Owners turn this dial on top of a mower to set the cutting height. It has eight settings, evenly spaced over 300°.

Heights in mm from the top of the fixed neck, on the dial's axis:
- Drive: a hexagon 13 across flats, from 3.5 to 14, on a round stub Ø16, with a hole for one 3.9 mm screw in its end. A moulding scar lies on its top face at radius 5.3, toward a corner. At the highest cut, 55 mm, this corner points at the detent; each setting clockwise, seen from above, lowers the cut by 5 mm, down to 20.
- Neck: Ø32 at 0, with a Ø23 retaining clip on it up to 1.3.
- Detent: a sprung pin, Ø6 with a round nose, at radius 22.8, in a pocket that ends at 1.2. It pushes up with 11 N and must hold 0.07 N m in each setting.
- Body: a raised ring, Ø85, with its top at 6, round an opening Ø64. A pointer outside the ring stands opposite the detent.
- A stick-on disc, Ø43 × 1, covers the screw.
- Top no higher than 50.
- A strong hand puts 4 N m on the end stops. Sun, rain, gloves.
- 30,000 a year.

It lies in full sun and is gripped with wet gloves, so it is moulded in ASA with a 2.4 mm wall. Six finger pockets let a hand turn it without pinching: 4 N m is about 60 N on each of two fingers at radius 33.

The torque goes through a hexagonal socket, 13.4 mm across flats, with about 2.5 mm of wall at its corners. Its seat has a shallow relief over the scar, so that the dial sits flat.

A ring underneath carries eight notches at radius 22.8. Each is 0.7 mm deep with a 3 mm radius, so its flanks rise at 40° where the pin leaves. That holds 11 × 0.84 × 22.8 = 0.21 N m, three times what is asked, and still turns easily.

The skirt matches the body's Ø85 ring and stops 0.6 mm above it. A second ring hangs over the neck and shields the clip. It ends 0.5 mm above the neck, which still hides most of the clip. A gap of 0.1 mm would be less than dial and drive vary in moulding. Where the ring touched, the screw would draw the drive up, which has only 0.2 mm of play before its collar meets the neck from below. Beyond that the neck would be clamped between ring and collar, and the dial would bind. The top is recessed for the disc.

The eight heights, 55 to 20, are marked by laser on top of the skirt, each straight across the axis from its notch. Without them an owner couldn't read the setting at the body's pointer. They are 2.5 mm high, on a flat 3.5 mm wide, and their feet point outward, to be read from the pointer's side, where the grip doesn't hide them. The grip stands too close for a printing pad, but a laser reaches them from above, so the ASA is a black grade that a laser marks light. They also show which of the six ways onto the hexagon is right: at the highest cut, 55 stands at the pointer.

The part in FreeCAD (millimetres):

```python
"""Height dial, the right way up. z = 0 is the ground; the top of the neck, from which the brief measures, is at z = 204."""

import math
import FreeCAD as App
import Part
from FreeCAD import Vector

DRAFT = 0.7
LEAD_IN = 0.5  # chamfer at the mouth of a seat
CLEAR = 4.4
DIAL_RING = 85
DIAL_RING_Z = 210
DIAL_TURN = 300
DIAL_STEPS = 8
NECK_TOP = 204
NECK_GAP = 0.5  # under the ring that shields the clip: more than dial and drive vary, so that the screw can't clamp the neck
DIAL_HEX = 13
DIAL_SEAT = 218
STUB_TOP = 207.5
SCREW_GATE, GATE_RELIEF = (DIAL_HEX / 2 - 1.2, 0), (3.6, 0.7)  # the seat is sunk over the moulding scar on the hexagon's top: place, then width and depth
DIAL_TOP, DIAL_GRIPS, DIAL_GRIP, DIAL_CAP = 231, 6, [(34.5, 8, 219), (29.5, 8.6, 231.5)], (43, 1)  # a finger pocket's back, half width and height, at its floor and at the top
DETENT_R = 22.8
DETENT_Z = 206
DETENT_DEPTH = 0.7
DETENT_PIN = 6

ORIGIN, X_AXIS, Z_AXIS = Vector(0, 0, 0), Vector(1, 0, 0), Vector(0, 0, 1)


def tan(degrees):
    return math.tan(math.radians(degrees))


def polar(r, degrees):
    return (r * math.cos(math.radians(degrees)), r * math.sin(math.radians(degrees)))


def outline(corners, inset=0.0, z=0.0):
    """A closed wire through corners (x, y, radius), drawn in by inset."""
    points = [Vector(c[0], c[1], 0) for c in corners]
    hand = math.copysign(1, sum(a.cross(b).z for a, b in zip(points, points[1:] + points[:1])))
    runs = []
    for before, here, after, corner in zip(points[-1:] + points[:-1], points, points[1:] + points[:1], corners):
        a, b = (here - before).normalize(), (after - here).normalize()
        here = here + Vector(-a.y - b.y, a.x + b.x, 0) * (hand * inset / (1 + a.dot(b))) + Vector(0, 0, z)
        if len(corner) > 2 and corner[2]:
            half = math.acos(a.dot(b)) / 2
            radius = corner[2] - inset * hand * math.copysign(1, a.cross(b).z)
            reach = radius * math.tan(half)
            runs.append([here - a * reach, here + (b - a).normalize() * (radius * (1 / math.cos(half) - 1)), here + b * reach])
        else:
            runs.append([here])
    edges = []
    for run, following in zip(runs, runs[1:] + runs[:1]):
        if len(run) > 1:
            edges.append(Part.Arc(*run).toShape())
        edges.append(Part.LineSegment(run[-1], following[0]).toShape())
    return Part.Wire(edges)


def prism(corners, wide, narrow, inset=0.0, draft=DRAFT):
    """A drafted block over corners: full size at the height wide, drawn in toward the height narrow."""
    ends = [outline(corners, inset, wide), outline(corners, inset + abs(narrow - wide) * tan(draft), narrow)]
    return Part.makeLoft(ends, True, True)


def bosses(places, d, tip, root, draft=DRAFT):
    """Round bosses, d across at the height tip and wider toward root; subtracted, they are drafted pockets."""
    low, high = sorted((tip, root))
    radii = [d / 2 + abs(z - tip) * tan(draft) for z in (low, high)]
    return [Part.makeCone(radii[0], radii[1], high - low, Vector(p[0], p[1], low)) for p in places]


def holes(places, d, start, end):
    return [Part.makeCylinder(d / 2, end - start, Vector(p[0], p[1], start)) for p in places]


def lead_ins(places, d, mouth, way, size=LEAD_IN):
    """Chamfers the mouths of holes; way is 1 where the holes run upward from there, and -1 where downward."""
    return bosses(places, d - 0.2, mouth + way * (size + 0.1), mouth, 45)


def turned(profile):
    """A body of revolution about z from corners (r, z, radius)."""
    return Part.Face(outline(profile)).rotated(ORIGIN, X_AXIS, 90).revolve(ORIGIN, Z_AXIS, 360)


CENTRE = [(0, 0)]


def hexagon(across_flats):
    return [polar(across_flats / math.sqrt(3), 60 * k) for k in range(6)]


def finger_pockets(grow):
    """The dial's finger pockets, grown by grow."""
    rings = [outline([(46, w + 1.5), (r - 1, w, 1), (r, 0, 25), (r - 1, -w, 1), (46, -w - 1.5)], -grow, z - grow * (z < DIAL_TOP)) for r, w, z in DIAL_GRIP]
    pocket = Part.makeLoft(rings, True, True)
    return [pocket.rotated(ORIGIN, Z_AXIS, 360 * k / DIAL_GRIPS) for k in range(DIAL_GRIPS)]


def dial_body(inset):
    """The dial's outside as one solid, inset under its skin."""
    skirt, foot = DIAL_RING / 2 - inset, DIAL_RING_Z + 0.6
    body = turned([(0, DIAL_TOP - inset), (32.5 - inset * 0.7, DIAL_TOP - inset, 1), (37 - inset, 223 - inset * 0.3, 20), (38.5 - inset, 215.3 - inset * 0.8), (skirt - 0.1, 214.5 - inset * 0.8, 0.5), (skirt, foot), (0, foot)])
    return body.cut(finger_pockets(inset))


cap_r, floor, socket, foot = DIAL_CAP[0] / 2 + 0.2, DIAL_TOP - 4, DIAL_HEX / 2 + 3.8, STUB_TOP + 0.3
dial = dial_body(0).cut(dial_body(2.4))
dial = dial.fuse(turned([
    (0, DIAL_TOP - 1), (DETENT_R + 1.6, DIAL_TOP - 1), (DETENT_R + 1.2, DETENT_Z), (DETENT_R - 1.2, DETENT_Z), (DETENT_R - 1.5, floor - 2.5),
    (16.3, floor - 2.5), (16, NECK_TOP + NECK_GAP), (13.8, NECK_TOP + NECK_GAP), (13.5, floor - 2.5), (socket + 0.3, floor - 2.5), (socket, foot), (0, foot),
])).removeSplitter()
dial = dial.cut(turned([(0, floor), (cap_r, floor), (cap_r + 0.5, DIAL_TOP), (0, DIAL_TOP)]))
dial = dial.cut(prism(hexagon(DIAL_HEX + 0.4), foot, DIAL_SEAT))
dial = dial.cut(lead_ins(CENTRE, DIAL_HEX, foot, 1, 1.5))
dial = dial.cut(bosses(CENTRE, DIAL_HEX + 2, DIAL_SEAT + 2.5, floor))
dial = dial.cut(holes(CENTRE, CLEAR, DIAL_SEAT, floor))
dial = dial.cut(holes([SCREW_GATE], GATE_RELIEF[0], DIAL_SEAT, DIAL_SEAT + GATE_RELIEF[1]))
# One notch for each 5 mm of cutting height. A laser marks the heights on the skirt, straight across from the notches: 55 at 180 degrees, then counter-clockwise from above to 20 at 120
notch = Part.makeCylinder(DETENT_PIN / 2, 5, Vector(DETENT_R + 2.5, 0, DETENT_Z + DETENT_DEPTH - DETENT_PIN / 2), Vector(-1, 0, 0))
dial = dial.cut([notch.rotated(ORIGIN, Z_AXIS, DIAL_TURN * k / (DIAL_STEPS - 1)) for k in range(DIAL_STEPS)])

result = dial.removeSplitter()
Part.show(result)
```
